This upright wall supports the deck of a small indoor vehicle and lets its wiring pass from the rear compartment to the middle one. One is needed a year.

Heights are from the floor board's top; y is from the vehicle's centre.

- It stands on 0.9 mm metal strips, which lie from y ±114 to ±180. Their upturned inner edges have notches 20 mm wide for it.
- The deck's underside is at 213.
- The side panels start at height 26 and fill y ±168 to ±180.
- Screws 3.5 × 32 come up at y ±140 through the 12 mm floor.
- Screws 3 × 35 come down at y ±110 through the 18 mm deck.
- A 12 mm wiring loom crosses at y 52, 20 or more above the floor. Its clip's screw, 2.9 × 13, is at y 65.
- The load from above is 50 N at most.
- Hands should pass through for wiring.

The wall must take screws in its edges, so I rout it from 18 mm plywood, which also fits the 20 mm notches.

A window of 280 × 160 mm gives room for hands and loom. It leaves 28 mm posts, a 33 mm head and a 19 mm sill, ample for 50 N. The foot screws' pilots are 22 mm deep and would break through that sill. At y ±140 they run up into the solid corners instead, beside the window's 20 mm radius.

The foot is 360 mm wide and rests on both strips. Above it the wall narrows to 336 mm between the side panels, with 0.5 mm under their lower edges. A router leaves a round inside corner, so a relief of 5.5 mm radius at each step lets the panel's square edge seat.

The deck screws get 2.1 mm pilots and the thicker foot screws 2.5 mm. A short pilot in the sill takes the loom clip.

CAD program (OpenSCAD, mm):

```openscad
// Cross wall, drawn lying flat: x is the brief's y, and y is the height from the ground, with the floor board's top at 108.

$fn = 96;
eps = 0.01;

WIDTH = 360;
TOP = 375;
THICK_PLY = 18;
THIN_PLY = 12;
INNER_Y = WIDTH / 2 - THIN_PLY;
DECK_TOP = TOP - 2 * THICK_PLY;
DECK_Z = DECK_TOP - THICK_PLY;
FLOOR_Z = 96;
FLOOR_TOP = FLOOR_Z + THIN_PLY;
SIDE_Z = 134;
ROUTER_R = 3.5;  // inside corners of routed boards
WALL_WINDOW = [280, 160];
WALL_WINDOW_Z = 208;
WALL_WINDOW_R = 20;
// places of the foot screws and of the deck screws, either side of the middle
WALL_FOOT_Y = 140;
WALL_HEAD_Y = 110;
SIDE_PLAY = 0.5;
LOOM_BORE = 12;
CLIP_TAB = 7;
THIN_SHEET = 0.91;
PILOT_3 = 2.1;
PILOT_3_5 = 2.5;
SILL_Z = WALL_WINDOW_Z - WALL_WINDOW[1] / 2;
SILL_CLIP_Y = 52;
SILL_SCREW_Y = SILL_CLIP_Y + LOOM_BORE / 2 + CLIP_TAB;
EDGE_PILOT = 22;

foot = FLOOR_TOP + THIN_SHEET;
step = SIDE_Z - SIDE_PLAY;

// Hole at mid-thickness, from the edge that looks along way: 1 for +y, -1 for -y.
module drill(x, y, d, depth, way) {
    translate([x, y + way * eps, THICK_PLY / 2])
        rotate([way * 90, 0, 0])
            cylinder(h = depth + eps, d = d);
}

module face() {
    difference() {
        union() {
            translate([-INNER_Y, foot])
                square([2 * INNER_Y, DECK_Z - foot]);
            translate([-WIDTH / 2, foot])
                square([WIDTH, step - foot]);
        }
        // relief for the corner of the side panel
        for (s = [-1, 1])
            translate([s * INNER_Y, step])
                circle(r = ROUTER_R + 2);
        translate([0, WALL_WINDOW_Z])
            offset(r = WALL_WINDOW_R)
                square([WALL_WINDOW[0] - 2 * WALL_WINDOW_R,
                        WALL_WINDOW[1] - 2 * WALL_WINDOW_R], center = true);
    }
}

module wall() {
    difference() {
        linear_extrude(height = THICK_PLY)
            face();
        for (s = [-1, 1]) {
            drill(s * WALL_FOOT_Y, foot, PILOT_3_5, EDGE_PILOT, way = -1);
            drill(s * WALL_HEAD_Y, DECK_Z, PILOT_3, EDGE_PILOT, way = 1);
        }
        drill(SILL_SCREW_Y, SILL_Z, PILOT_3, 13, way = 1);
    }
}

wall();
```
